On the right of a robot's elbow a motor and its belt pulley lie open in a bay. They need a removable cover. Origin on the elbow pivot at mid-width; X forward, Y left, Z up, in mm.

- Motor: 34 square, x from -50.5 to 22.5, centred at y = -53.3, z = 73.7. It slides 1 mm outward for belt tension. Its shaft, with the pulley, reaches x = 38.5. The fixed bracket at its front, x from 22.5 to 24.5 and 35 high, stands out to y = -71.8.
- Casting: the bay's floor is at y = -30. Below z = 52 and ahead of x = 39.5 the casting stands out to y = -43. Its front is at x = 73.
- Fixing: a ledge on top at z = 94.2, under a top face at 96.5, with M3 threads at (60, -35) and (-46, -35).
- The upper arm's round end, radius 46 about the pivot, turns past outside y = -44.
- Knocks in daily use; 1,500 a year.

The cover is a deep box open toward the casting, moulded in ABS with 2 mm walls. Its outer face is at y = -76, which leaves 2.7 mm inside when the motor is slid fully out, and 2.2 mm at its bracket.

The lower edge follows the neighbours. Behind x = 12 it runs at z = 53, just under the motor. Ahead of x = 24 it drops to 42, and its nearest corner still passes the upper arm's end with about 3 mm to spare.

The rim is stepped, because the casting stands 13 mm further out below and in front than at the bay's floor. The faces of that step lean 4°, so the two mould halves can close on each other there without a slide.

The top lies flush with the casting and is screwed down onto the ledge. Those two holes run across the direction of pull, so they are drilled in a jig after moulding.

The part in CadQuery (millimetres):

```python
"""Elbow side cover."""

import math
import cadquery as cq

COVER_WALL = 2
SHUT_OFF = 4  # lean of a step in a cover's rim, where cavity and core meet
SEAM = 0.3  # between a cover and what lies beside it
CLEAR = {3: 3.4, 4: 4.5, 5: 5.5, 6: 6.6, 8: 9}

ELBOW_HALF = 43
ELBOW_TOP = 96.5
ELBOW_FRONT = 73
ELBOW_BACK = -54
ELBOW_SEAM = -30
STEP_Z = 52
SIDE_COVER = -76
SIDE_COVER_SCREWS = [(60, -35), (-46, -35)]

SIDE_COVER_SEAT = ELBOW_TOP - COVER_WALL - 0.3


def side_outline(level, inset):
    """The rounded side profile at y = level, drawn in by inset all round."""
    back, front, sill, bottom, top = ELBOW_BACK - 1.5, ELBOW_FRONT, STEP_Z + 1, 42, ELBOW_TOP
    slope = math.atan2(sill - bottom, 24 - 12)
    s, c = math.sin(slope), math.cos(slope)
    run = 6 * math.tan(slope / 2)
    hollow, r_hollow = (12 - run, sill - 6), 6 + inset
    round_, r_round = (24 + run, bottom + 6), 6 - inset
    return (
        cq.Workplane("XZ", origin=(0, level, 0))
        .moveTo(back + 4, sill + inset)
        .lineTo(hollow[0], sill + inset)
        .tangentArcPoint((hollow[0] + r_hollow * s, hollow[1] + r_hollow * c), relative=False)
        .lineTo(round_[0] - r_round * s, round_[1] - r_round * c)
        .tangentArcPoint((round_[0], bottom + inset), relative=False)
        .lineTo(front - 4, bottom + inset)
        .tangentArcPoint((front - inset, bottom + 4), relative=False)
        .lineTo(front - inset, top - 4)
        .tangentArcPoint((front - 4, top - inset), relative=False)
        .lineTo(back + 4, top - inset)
        .tangentArcPoint((back + inset, top - 4), relative=False)
        .lineTo(back + inset, sill + 4)
        .tangentArcPoint((back + 4, sill + inset), relative=False)
        .close()
        .val()
    )


def side_cover_body(wall=0):
    rim = ELBOW_SEAM - SEAM
    fall = (rim - SIDE_COVER) * math.tan(math.radians(1))
    side = cq.Solid.makeLoft(
        [side_outline(rim + wall, wall), side_outline(SIDE_COVER + wall, wall + fall)], True
    )
    # the slanting front of the plan, moved in by the wall
    shift = wall / math.cos(math.atan2(ELBOW_FRONT + 4 - 49, rim + 3 + 90))
    plan = (
        cq.Workplane("XY", origin=(0, 0, 30))
        .polyline([(-70, -90), (49 - shift, -90), (ELBOW_FRONT + 4 - shift, rim + 3), (-70, rim + 3)])
        .close()
        .extrude(80)
    )
    return cq.Workplane(obj=side).intersect(plan).faces("<Y").edges().fillet(2.8 - wall)


def side_cover_notch():
    """Where the casting stands in the cover's rim."""
    back, front, sill = ELBOW_BACK + 4, ELBOW_FRONT - 6, STEP_Z + 10
    start, end = -ELBOW_HALF - SEAM, ELBOW_SEAM + 2
    g = (end - start) * math.tan(math.radians(SHUT_OFF))
    return (
        cq.Workplane("XZ", origin=(0, start, 0))
        .polyline([(back, 30), (90, 30), (90, SIDE_COVER_SEAT),
                   (front, SIDE_COVER_SEAT), (front, sill), (back, sill)])
        .close()
        .workplane(offset=start - end)
        .polyline([(back - g, 30 - g), (90 + g, 30 - g), (90 + g, SIDE_COVER_SEAT + g),
                   (front - g, SIDE_COVER_SEAT + g), (front - g, sill + g), (back - g, sill + g)])
        .close()
        .loft(ruled=True)
    )


screws = (
    cq.Workplane("XY", origin=(0, 0, SIDE_COVER_SEAT - 1))
    .pushPoints(SIDE_COVER_SCREWS)
    .circle(CLEAR[3] / 2)
    .extrude(ELBOW_TOP - SIDE_COVER_SEAT + 1)
)

result = (
    side_cover_body()
    .cut(side_cover_body(COVER_WALL))
    .cut(side_cover_notch())
    .cut(screws)
)
```
